- One of two landing legs of a 750 g camera drone; this one stands on the left. 30,000 a year.
- Datum: x outboard from the craft's centre plane, y aft from the middle between its motors, z up from the ground.
- Hull seat: a flat at z 139.5, from x 22.1 to 36 and y 7 to 52; further inboard the hull hangs lower. It has four blind pilot holes, 2 mm across and 9.6 deep, at x 25.6 and 32.2, y 13 and 44, and a blind locating hole, 3.1 mm across and 2.4 deep, at x 29, y 34.
- Stance: ground contact at least 80 mm outboard and 100 mm long.
- A camera looks forward from x 0, y -78.6. Its view, 45° to either side, must stay free.
- Load: a level drop from 0.3 m on to turf puts 1.2 J into this leg, about 59 N on average over 20 mm.
- Mown grass, sun, 0 to 40 °C.

The foot must stand some 50 mm further out than the seat, so a landing bends the leg as well as pressing it. I use glass-filled nylon, PA6-GF30, for stiffness at low mass, and mould seat, struts and skid in one piece.

Two struts follow an arc of 200 mm radius. Measured square to the arc, they deepen from about 6 mm at the skid to 7.5 mm at the top, where the bending is greatest; measured level it is 10 mm there, because the struts lean by some 40°. Each is a channel with 2.4 mm walls, open inboard, with four cross ribs. The skid is hollow from the same side, so struts and skid leave the mould in one direction.

The inner edge of the skid stands at x 86, and its flat is about 111 mm long. Its front end reaches about y -78, beside the lens and not in front of it.

The pad is 3 mm thick and takes four 2.5 mm screws. Four gussets carry the bending from it into the struts. A 2.9 mm key enters the locating hole and places the leg before the screws go in.

The model, in build123d:

```python
"""Left leg."""

import math
from functools import cache
from build123d import *

SEAM = 158
LEG_SEAT_Z = -18.5
LEG_SEAT_Y = (7, 52)
LEG_ARC_R, LEG_ARC_X, LEG_ARC_Z = 200, -112.5, 2
LEG_WALL, STRUT_WALL = 1.8, 2.4
SKID_X, SKID_EDGE_X, SKID_OUT_X = 86, 91.5, 95.5
SKID = [(-61, 0), (55, 0), (62, 6), (64, 18), (48, 21.4), (30, 22.8), (-4, 22), (-24, 18.6), (-60, 11), (-70, 14.2), (-77.4, 14), (-78.5, 10), (-72, 1.8)]
SKID_FACE = [(-60.5, 1.2), (53.6, 1.2), (60, 6), (61, 13.5), (47, 18), (30, 19.6), (-4, 17.4), (-24, 13.2), (-59.5, 6.8), (-69, 9.4), (-73, 9.2), (-74.5, 7), (-70.2, 3.4)]
SKID_RIBS = [(-56, 0), (-24, -15), (15, 42), (41, 0)]  # y and lean
SKID_BOSS = (-1, 11)
STRUT_RIBS = (45, 68, 91, 114)
FRONT_STRUT = [(14, -19.8, 15, 6.2), (40, -13.8, 15, 6.6), (66, -8.3, 15, 7.2), (92, -3.3, 15.2, 8.2), (117, 1.4, 15.4, 9.6), (141, 6.5, 16, 10.4)]
REAR_STRUT = [(14, 2.8, 10, 6.0), (40, 11.6, 10, 6.3), (66, 20.0, 10.4, 6.7), (92, 27.8, 11, 7.5), (117, 34.4, 11.8, 9.0), (141, 39.6, 12.4, 10)]
LEG_PAD_X, LEG_PAD_T = 22.6, 3
LEG_GUSSETS, LEG_GUSSET_T, LEG_GUSSET_Z = (7.2, 19, 39.6, 48.4), 1.8, 129.5
LEG_SCREWS, LEG_KEY, LEG_KEY_D, LEG_KEY_H = [(x, y) for x in (25.6, 32.2) for y in (13, 44)], (29, 34), 2.9, 2
LEG_SCREW_D = 2.5


def tan(degrees):
    return math.tan(math.radians(degrees))


def shifted(points, steps, closed=False):
    """A polyline whose sides are each moved to their left by their step."""
    pts = [Vector(*p) for p in points]
    ends = list(zip(pts, pts[1:] + pts[:1] * closed))
    steps = steps if isinstance(steps, list) else [steps] * len(ends)
    sides = [(Vector(a.Y - b.Y, b.X - a.X).normalized(), step) for (a, b), step in zip(ends, steps)]
    pairs = zip(sides[-1:] + sides, sides) if closed else zip(sides[:1] + sides, sides + sides[-1:])
    moved = []
    for p, ((m, s), (n, t)) in zip(pts, pairs):
        turn = m.cross(n).Z
        move = (m + n).normalized() * ((s + t) / 2) if abs(turn) < 0.35 else Vector(s * n.Y - t * m.Y, t * m.X - s * n.X) / turn
        moved.append((p.X + move.X, p.Y + move.Y))
    return moved


def rounded(points, reach):
    """A closed outline in XY whose corners are blended over that reach."""
    pts = [Vector(*p) for p in points]
    toward = lambda p, q: p + (q - p).normalized() * min(reach, 0.45 * (q - p).length)
    corners = [(toward(p, a), p, toward(p, b)) for a, p, b in zip(pts[-1:] + pts, pts, pts[1:] + pts[:1])]
    return Wire([e for c, d in zip(corners, corners[1:] + corners[:1]) for e in (Edge.make_bezier(*c), Edge.make_line(c[2], d[0]))])


def lofted(wires, ruled=False):
    with BuildPart() as body:
        loft([Face(w) for w in wires], ruled=ruled)
    return body.part


def peg(at, tip, root, d, draft=0.6):
    """A round boss or core pin along Z, d across at its tip and growing toward its root."""
    wide = d + 2 * abs(root - tip) * tan(draft)
    with BuildPart() as pin:
        with BuildSketch(Plane.XZ):
            Polygon((0, tip), (d / 2, tip), (wide / 2, root), (0, root), align=None)
        revolve(axis=Axis.Z)
    return Pos(*at) * pin.part


def pad(at, tip, root, w, l, r=0.0, draft=0.6, turn=0):
    """A rib, pad or window along Z, w by l at its tip and growing toward its root."""
    grow = abs(root - tip) * tan(draft)
    with BuildPart() as block:
        for z, more in ((tip, 0), (root, grow)):
            with BuildSketch(Plane.XY.offset(z)):
                RectangleRounded(w + 2 * more, l + 2 * more, r + more) if r else Rectangle(w + 2 * more, l + 2 * more)
        loft(ruled=True)
    return Pos(*at) * Rot(Z=turn) * block.part


def rod(start, way, length, d):
    return Solid.make_cylinder(d / 2, length, Plane(start, z_dir=way))


def hood(rows, up, wall=0.0, blend=2.5, bulge=0.12, ruled=False, first=0, past=0.2):
    """A body that stands on a seam and runs a little past it. A row is the two points on the seam, the inset and height
    of the shoulder over each, and the crown between them. With a wall it is the room inside that body."""
    up, planes, nets = Vector(up), [], []
    for a, b, ((ia, ha), (ib, hb)), crown in rows:
        way = Vector(b) - Vector(a)
        w = way.length
        planes.append(Plane(a, x_dir=way, z_dir=way.cross(up)))
        nets.append([(0, 0), (ia * (0.5 - bulge), ha / 2), (ia, ha), ((ia + w - ib) / 2, (ha + hb) / 2 + 2 * crown), (w - ib, hb), (w - ib * (0.5 - bulge), hb / 2), (w, 0)])
    space = [[plane.from_local_coords(p) for p in net] for plane, net in zip(planes, nets)]
    wires = []
    for k in range(first, len(rows)):
        net = nets[k]
        if wall:
            steps = []
            for i in range(6):
                side = space[k][i + 1] - space[k][i]
                runs = [space[j][i] + space[j][i + 1] - space[k][i] - space[k][i + 1] for j in (k - 1, k + 1) if 0 <= j < len(rows)]
                leans = [abs(side.cross(run).normalized().dot(planes[k].z_dir)) for run in runs]
                steps.append(-wall * sum(1 / math.sqrt(1 - lean**2) for lean in leans) / len(leans))
            net = shifted(net, steps)
        p = [Vector(*q) for q in net]
        toward = lambda a, b: a + (b - a).normalized() * min(blend - wall / 2, 0.6 * (b - a).length)
        curves = []
        for foot, flank, shoulder in (p[:3], p[:3:-1]):
            flank = Vector(flank.X, max(flank.Y, 0.4 * shoulder.Y))
            top, t = toward(shoulder, flank), -past
            curves.append([(foot * (1 - t) ** 2 + flank * (2 * t * (1 - t)) + top * t**2, flank * (1 - t) + top * t, top), (top, shoulder, toward(shoulder, p[3]))])
        (side_a, bend_a), (side_b, bend_b) = curves
        spans = [side_a, bend_a, (bend_a[2], p[3], bend_b[2]), bend_b[::-1], side_b[::-1]]
        wires.append(planes[k] * Wire([*(Edge.make_bezier(*span) for span in spans), Edge.make_line(side_b[0], side_a[0])]))
    return lofted(wires, ruled)


INWARD = Plane((0, 0, 0), x_dir=(0, 1, 0), z_dir=(1, 0, 0))  # its X is aft, its Y up and its Z outboard
LEG_TOP = SEAM + LEG_SEAT_Z


def leg_x(z):
    """The struts' inner face is an arc."""
    return LEG_ARC_X + math.sqrt(LEG_ARC_R**2 - (z - LEG_ARC_Z) ** 2)


def inboard():
    """All that lies inboard of the struts' and the skid's inner face."""
    with BuildPart() as space:
        add(rod((LEG_ARC_X, -120, LEG_ARC_Z), (0, 1, 0), 240, 2 * LEG_ARC_R))
        split(bisect_by=Plane.YZ.offset(SKID_X), keep=Keep.BOTTOM)
    return space.part


def struts(wall=0.0):
    """The front strut swells toward its rear edge and the rear one toward its front edge."""
    bodies = []
    for table, (a, ha), (b, hb) in ((FRONT_STRUT, (0.36, 0.8), (0.12, 1)), (REAR_STRUT, (0.14, 1), (0.36, 0.8))):
        rows = [((leg_x(z), y, z), (leg_x(z), y + w, z), ((a * w, ha * d), (b * w, hb * d)), 0.45) for z, y, w, d in table]
        bodies.append(hood(rows, (1, 0, 0), wall, blend=2.2, bulge=0.2, past=0.45))
    return bodies


def skid(wall=0.0):
    edge = shifted(SKID, (SKID_EDGE_X - SKID_X) * tan(2), closed=True)
    rows = [(SKID, SKID_X - wall, wall), (edge, SKID_EDGE_X - 0.4 * wall, wall), (SKID_FACE, SKID_OUT_X - wall, 0.6 * wall)]
    return lofted([INWARD * Pos(Z=x) * rounded(shifted(points, inset, closed=True), 2.4) for points, x, inset in rows], ruled=True)


def leg_holes():
    return [peg(at, LEG_TOP - LEG_PAD_T - 0.2, LEG_TOP + 1, LEG_SCREW_D + 0.3) for at in LEG_SCREWS]


@cache
def make_left_leg():
    under = LEG_TOP - LEG_PAD_T
    webs = [INWARD * pad((y, LEG_GUSSET_Z + 5), LEG_PAD_X, leg_x(LEG_GUSSET_Z) + 12, LEG_GUSSET_T, 10) for y in LEG_GUSSETS]
    with BuildPart() as gussets:
        with BuildSketch(Plane.XZ):
            Polygon((LEG_PAD_X + 0.4, under + 0.2), (leg_x(LEG_GUSSET_Z + 0.4) + 0.3, LEG_GUSSET_Z + 0.4), (leg_x(under) + 0.3, under + 0.2), align=None)
        extrude(amount=LEG_SEAT_Y[1], both=True)
    with BuildPart() as channels:
        add(struts(STRUT_WALL))
        add(webs, mode=Mode.SUBTRACT)
        add(INWARD * pad((0, (SKID[5][1] + LEG_TOP - LEG_PAD_T) / 2), 100, 20, 200, LEG_TOP - LEG_PAD_T - SKID[5][1] - 2), mode=Mode.INTERSECT)
        add([INWARD * pad((20, z), leg_x(z) - 3, leg_x(z) + 14, 100, 1.1) for z in STRUT_RIBS], mode=Mode.SUBTRACT)
    with BuildPart() as pockets:
        add(skid(LEG_WALL))
        add([INWARD * pad((y, 11), SKID_X + 0.4, SKID_OUT_X, 1.1, 44, turn=lean) for y, lean in SKID_RIBS], mode=Mode.SUBTRACT)
        add([INWARD * pad(SKID_BOSS, SKID_OUT_X - LEG_WALL - 1, SKID_OUT_X, 16, 11, 1, 3), INWARD * pad((SKID_BOSS[0] - 13, SKID_BOSS[1]), SKID_X + 4, SKID_OUT_X, 14, 1.1)], mode=Mode.SUBTRACT)
    with BuildPart() as leg:
        add(struts())
        add(inboard(), mode=Mode.SUBTRACT)
        add(skid())
        y0, y1, x1 = FRONT_STRUT[-1][1] - 0.7, REAR_STRUT[-1][1] + REAR_STRUT[-1][2] - 1.4, leg_x(LEG_TOP - LEG_PAD_T) + 0.6
        add(INWARD * pad(((y0 + y1) / 2, LEG_TOP), LEG_PAD_X, x1, y1 - y0, 2 * LEG_PAD_T - 0.1, 1, 0.6))
        split(bisect_by=Plane.XY.offset(LEG_TOP), keep=Keep.BOTTOM)
        add([channels.part, pockets.part], mode=Mode.SUBTRACT)
        add([gussets.part & web for web in webs])
        add(peg(LEG_KEY, LEG_TOP + LEG_KEY_H, LEG_TOP - 1, LEG_KEY_D, 1))
        add(leg_holes(), mode=Mode.SUBTRACT)
    return leg.part


result = make_left_leg()
```
